A toy dog's tail is built on an upright 2 mm soft steel wire. Your part turns that wire from a push rod, 20° each way about twice a second, 100,000 toys a year.

Heights are from the top of the lower bearing plate. The upper plate's underside is at 15.5 mm, and the wire passes through both. The rod is 1.2 mm spring wire and moves 3.2 mm each way, fore and aft. It comes in at height 14.3, turns down on a 2.4 mm radius and turns back at height 9.0, so the upright leg of that hook is yours to take. The rod can float sideways, with its centre between 8.8 and 9.9 mm from the tail's axis.

Wagging takes only 0.003 N m. But children twist tails, and the rod bows at about 0.34 N m. The rod must survive, and the tail must wag again afterwards.

The twist has to be let go somewhere before 0.34 N m, so the joint between lever and wire is the clutch. Nylon suits it: it stretches over the wire, grips, slips and grips again. I mould the lever in PA6.

Only the top 3 mm of the bore grips, at 1.93 mm on the 2 mm wire. I estimate slip at 0.12 to 0.24 N m, depending on how damp the nylon is; that needs testing. It is at least 40 times the wagging torque. Below, the bore opens to 2.05 mm and widens downward, which frees the core pin and adds no grip.

The arm is 9.5 mm long: asin(3.2 / 9.5) = 19.7°. Over the swing the rod's centre moves between 8.9 and 9.5 mm from the axis, inside its float. The arm is 1.5 mm thick, midway between the hook's two bends. Its hole is 1.5 mm, so the bent wire can be threaded in.

The hub is 15.3 mm long and fills the gap between the plates with 0.1 mm at each end.

CAD program (FreeCAD, mm):

```python
"""Tail lever, z up along the tail's axis; the top of the lower bearing plate is at z = 62.5. Its nylon hub is a clutch that slips at 0.12 to 0.24 N m if the tail is wrenched: wagging takes 0.003, and the spring-wire rod bows at 0.34."""

import math
import FreeCAD as App
import Part
from FreeCAD import Vector

WALL = 1.5
DRAFT = 1
SLIM_DRAFT = 0.6
WIRE_D = 1.2
RUN = 0.1
HUB_D = 5.4
TIN = 0.5
TAIL_ARM = 9.5
TAIL_ARM_H = 73.4
TAIL_CORE_D = 2
TAIL_PRESS = 0.07
TAIL_BEARINGS = (62, 78.5)


def boss(piece, d, start, end, where=(0, 0), draft=0, cut=False):
    """A round feature along z on the piece in hand, d across at its start."""
    long, foot, way = abs(end - start), Vector(*where, start), Vector(0, 0, end - start)
    tip = d / 2 - long * math.tan(math.radians(draft))
    tool = Part.makeCone(d / 2, tip, long, foot, way) if draft else Part.makeCylinder(d / 2, long, foot, way)
    return piece.cut(tool) if cut else piece.fuse(tool).removeSplitter()


def bore(piece, d, start, end, where=(0, 0), draft=0):
    return boss(piece, d, start, end, where, draft, cut=True)


low, high = TAIL_BEARINGS[0] + TIN + RUN, TAIL_BEARINGS[1] - TIN - RUN
r = (HUB_D - 0.6) / 2
a, b = Vector(-r, 0, TAIL_ARM_H), Vector(r, 0, TAIL_ARM_H)
c, d = Vector(r, TAIL_ARM, TAIL_ARM_H), Vector(-r, TAIL_ARM, TAIL_ARM_H)
slot = Part.Wire([
    Part.Arc(a, Vector(0, -r, TAIL_ARM_H), b).toShape(),
    Part.LineSegment(b, c).toShape(),
    Part.Arc(c, Vector(0, TAIL_ARM + r, TAIL_ARM_H), d).toShape(),
    Part.LineSegment(d, a).toShape(),
])
lever = Part.Face(slot).extrude(Vector(0, 0, WALL))
lever = boss(lever, HUB_D - 1, TAIL_ARM_H, low, draft=DRAFT)
lever = boss(lever, HUB_D - 1, TAIL_ARM_H + WALL, high, draft=DRAFT)
lever = bore(lever, TAIL_CORE_D - TAIL_PRESS, high, TAIL_ARM_H + WALL)
lever = bore(lever, TAIL_CORE_D + RUN / 2, TAIL_ARM_H + WALL, low, draft=-SLIM_DRAFT)
lever = bore(lever, WIRE_D + 3 * RUN, low, high, (0, TAIL_ARM))

result = lever
Part.show(result)
```
